When a rim brake bites, the wheel tries to carry its blocks round. On this bicycle the rear blocks hang on a U-shaped stirrup, and each leg needs a guide that lets it slide lengthwise but takes the drag.

- Leg: flat bar, 6.35 mm thick and 12.7 mm wide. Its centre is 25.5 mm from the bicycle's mid-plane.
- Support: a chain stay, 19.05 mm steel tube, with its centre 39.3 mm from the mid-plane and 38.9 mm above the leg's. Seen from above, it crosses the guide's plane 10° off square.
- Chain case, on the right side only: its inner face is 34 mm from the mid-plane and runs beside the guide's lower end, which must stay inside it.
- Drag: 1,060 N on the blocks at a friction of 0.4, shared by two legs, is 212 N downward on each guide.
- Joined to the stay for good; used outdoors.
- One guide a side: 200,000 a year.

A flat plate standing across the leg takes the drag in its own plane, where it is stiffest. It is blanked from 3.04 mm S355 and welded to the stay. Turned over, the same blank fits the other side.

At the top a half-round notch, 19.95 mm across, fits the stay. The tube's slant makes it 19.35 mm wide in the plate and shifts it 0.54 mm through the thickness, so a notch of the tube's own size wouldn't go on.

At the bottom a slot, open toward the wheel, holds the leg with 0.6 mm of play above, below and outside. The weakest place is the 4.2 mm web outside the slot. The drag acts 5.9 mm from its middle, which gives 212 × 5.9 / 9.0 + 212 / 12.8 = 155 MPa, under half of yield.

The model, in CadQuery:

```python
"""Rear brake guide."""

from math import asin, cos, degrees, pi, radians, sin, sqrt
import cadquery as cq


def ray(length, angle, z=0):
    return cq.Vector(length * cos(radians(angle)), length * sin(radians(angle)), z)


def side(point, angle=0):
    """The place of a side-view point, with X at that angle above the rearward level."""
    return cq.Location((0, 0, 0), (1, 0, 0), 90) * cq.Location(point, (0, 0, 1), angle)


def seen_from(frame, place):
    return cq.Vector(*(frame.inverse * place).toTuple()[0])


def stay_at(frame, knees, plane):
    """Where the run between a stay's knees crosses the YZ plane of another frame."""
    a, b = (seen_from(plane, frame * cq.Location(knee)) for knee in knees)
    return a + (b - a) * (a.x / (a.x - b.x))


HEAVY = 3.04
WALL = 1.2
WHEEL_R = 355
DROP = 55
STAY_ANGLE = 5
CHAIN_PITCH = 12.7
LINKS = 114
BIG_TEETH = 48
SMALL_TEETH = 18
FREE_LINKS = LINKS - (BIG_TEETH + SMALL_TEETH) / 2
CENTRES = CHAIN_PITCH / 4 * (FREE_LINKS + sqrt(FREE_LINKS**2 - 2 * ((BIG_TEETH - SMALL_TEETH) / pi) ** 2))
DRIVE_ANGLE = degrees(asin(DROP / CENTRES))
BRACKET_AT = cq.Vector(0, WHEEL_R - DROP, 0)
REAR_AT = BRACKET_AT + ray(CENTRES, DRIVE_ANGLE)
STAY = side(BRACKET_AT, STAY_ANGLE)
STAY_ROOT, STAY_D = cq.Vector(26, 0, 19), 19.05
END_Z = 58
END_T = 6.35
STAY_Z = END_Z + END_T + WALL
STAY_KNEES = cq.Vector(90, 0, STAY_ROOT.z), cq.Vector(350, 0, STAY_Z)
LEG_Z = 25.5
LEG_T = 6.35
LEG_WIDE = 12.7
GUIDE_AT = 307
PULL_ANGLE = 189
REAR_OFFSET = -28
REAR_PULL = side(REAR_AT, PULL_ANGLE) * cq.Location((0, -REAR_OFFSET, 0))


def plate(corners, thickness):
    """A plate centred on XY, with an outline through corners (x, y, radius)."""
    body = (
        cq.Workplane("XY")
        .workplane(offset=-thickness / 2)
        .polyline([(x, y) for x, y, _ in corners])
        .close()
        .extrude(thickness)
    )
    for x, y, radius in corners:
        body = body.edges(cq.selectors.NearestToPointSelector((x, y, 0))).fillet(radius)
    return body


stay = stay_at(STAY, STAY_KNEES, REAR_PULL * cq.Location((GUIDE_AT, 0, 0)))
d = STAY_D + 0.9

y, z, inner, back, horn = abs(stay.y), stay.z, LEG_Z - LEG_T / 2, 33.5, d / 2 + 4.2
result = (
    plate([(inner, -12, 1.5), (back, -12, 4), (back, y - horn, 2), (z, y - horn, 1.5),
           (z, y + horn, 1.5), (z - 10, y + horn, 6), (inner, y, 6)], HEAVY)
    .cut(cq.Workplane("XY").cylinder(HEAVY, d / 2).translate((z, y, 0)))
    .cut(cq.Workplane("XY").box(2 * LEG_T + 1.2, LEG_WIDE + 1.2, HEAVY).translate((inner, 0, 0)))
)
```
